To empty a pool robot, its owner lifts out a filter canister that weighs up to 40 N when full, by a handle that folds flat under the robot's lid. The canister has two ears, 2.6 mm thick, with outer faces 114.8 mm to each side of the middle and 5.4 mm holes on one line. Taking that line as datum, the canister's cover lies 4.5 mm below it; folded forward, the handle stays behind a pair of finger lips 47 mm ahead and passes under the lid, where a pocket 158 mm wide hangs to 2.5 mm above the line, from 26 mm ahead to the rear. It should go on without tools and leave at least 30 mm for the fingers. Wet use, 40,000 a year.

The handle is a bail that springs over the ears, so it needs no separate pins. Its legs spread over the ears and 5 mm pins snap into the holes; the pins' ends are bevelled to help.

The grip lies 32 to 44 mm ahead of the pivot line, in the free strip between the lid's pocket and the finger lips. Raised, it leaves about 36 mm over the cover.

The strap is 9 mm high but only 3.5 mm thick, so that the legs can spring. Alone it would fail: 40 N at the middle between the pins gives 20 × 114 = 2,280 N mm, or 124 MPa. A web 2.5 mm thick in front of it adds 8.5 mm of depth and brings this down to 29 MPa, which polypropylene with 30 % glass carries well. The web ends before the pins and leaves the legs' ends free to flex.

It is injection moulded and parted at the level of web and pins, so it needs no slides.

The part in build123d (millimetres):

```python
"""Canister handle. A strap with a web in front of its grip; its legs carry the pins, and 20 N spring them apart over the ears.

Drawn folded, in its place in the robot: forward is -y, z is up, and the pivot line runs along x at y = 79.75, z = 200.5.
"""

import math
from build123d import *

SIDES = (1, -1)
FAR = 260  # beyond the whole robot
WALL = 2.5  # thickness of the web
DRAFT = 1


def lean(height, angle=DRAFT):
    return abs(height) * math.tan(math.radians(angle))


def whole(half):
    """A symmetric outline from its right half."""
    return [*half, *((-p[0], *p[1:]) for p in half[::-1] if p[0])]


def outline(*runs, r=0):
    """A flat face: corners as tuples, smooth runs as lists (three points give an arc); r rounds all corners."""
    edges, last = [], None
    first = Vector(runs[0][0] if isinstance(runs[0], list) else runs[0])
    for run in (*runs, tuple(first)):
        points = [Vector(p) for p in run] if isinstance(run, list) else [Vector(run)]
        if last is not None and (points[0] - last).length > 1e-6:
            edges.append(Edge.make_line(last, points[0]))
        if len(points) > 1:
            edges.append(Edge.make_three_point_arc(*points) if len(points) == 3 else Edge.make_spline(points))
        last = points[-1]
    face = Face(Wire(edges))
    return face.fillet_2d(r, face.vertices()) if r else face


def station(axis, at):
    """The sketch plane across an axis; its coordinates are (y, z), (x, z) or (x, y)."""
    return {"x": Plane.YZ.offset(at), "y": Plane.XZ.offset(-at), "z": Plane.XY.offset(at)}[axis]


def along(axis, face, start=-FAR, end=FAR):
    return Solid.extrude(station(axis, start) * face, Vector(*((end - start) * (axis == a) for a in "xyz")))


def blend(axis, *sections, ruled=True):
    """A loft through (place, face) sections."""
    return Solid.make_loft([(station(axis, at) * face).outer_wire() for at, face in sections], ruled)


def pin(at, d, start, end, draft=0, axis="z"):
    """A cylinder of diameter d at start, which narrows toward end by its draft."""
    plane = station(axis, start)
    way = Vector(*(math.copysign(1, end - start) * (axis == a) for a in "xyz"))
    plane = Plane(plane.from_local_coords(at), z_dir=way)
    length = abs(end - start)
    return Solid.make_cone(d / 2, d / 2 - lean(length, draft), length, plane) if draft else Solid.make_cylinder(d / 2, length, plane)


def shifted(points, t):
    """An open polyline moved by t to its left."""
    ways = [(Vector(b) - Vector(a)).normalized() for a, b in zip(points, points[1:])]
    left = [Vector(-w.Y, w.X) for w in ways]
    return [tuple(Vector(p) + (a + b) * (t / (1 + a.dot(b))))[:2] for p, a, b in zip(points, left[:1] + left, left + left[-1:])]


CAGE_X = 117
CAGE_Y = (25.5, 134)
CAGE_WALL = 2
LEDGE_Z = 190
CAGE_MID = sum(CAGE_Y) / 2
CAGE_STEP = CAGE_WALL + 0.9
CANISTER_TOP = LEDGE_Z + 2 * CAGE_WALL
HANDLE_X, HANDLE_Y, HANDLE_HIGH, HANDLE_T = 81, (36, 48), 9, 3.5  # a bail that lies folded on the cover; raised, it leaves 36 for the fingers
PIVOT_Z, PIVOT_D = CANISTER_TOP + CAGE_WALL + HANDLE_HIGH / 2, 5
EAR_X = (CAGE_X - CAGE_STEP - CAGE_WALL + 0.1, CAGE_X - 2.2)

x, y, half = EAR_X[1] + 0.3, HANDLE_Y[1], HANDLE_HIGH / 2
inner = [(0, y), (HANDLE_X, y), (x, y + 20), (x, CAGE_MID)]
strap = lambda t: outline(*whole(shifted(inner, -t)[:0:-1]), *whole(shifted(inner, t - HANDLE_T)[:0:-1])[::-1])
web = outline(*whole([(x + 1, y + 20), (HANDLE_X + 1, y - 1)]), *whole([(x + HANDLE_T, y + 17), (HANDLE_X + 3, HANDLE_Y[0])])[::-1])
with BuildPart() as bail:
    add(blend("z", *((PIVOT_Z + z, strap(lean(z))) for z in (-half, 0, half))))
    add(along("z", web, PIVOT_Z - WALL / 2, PIVOT_Z + WALL / 2))
    for s in SIDES:
        add(pin((CAGE_MID, PIVOT_Z), HANDLE_HIGH - 0.2, s * x, s * (x + HANDLE_T), axis="x"))
        add(pin((CAGE_MID, PIVOT_Z), PIVOT_D, s * x, s * (EAR_X[0] + 0.7), axis="x") + pin((CAGE_MID, PIVOT_Z), PIVOT_D, s * (EAR_X[0] + 0.7), s * (EAR_X[0] + 0.2), 45, "x"))

result = bail.part
```
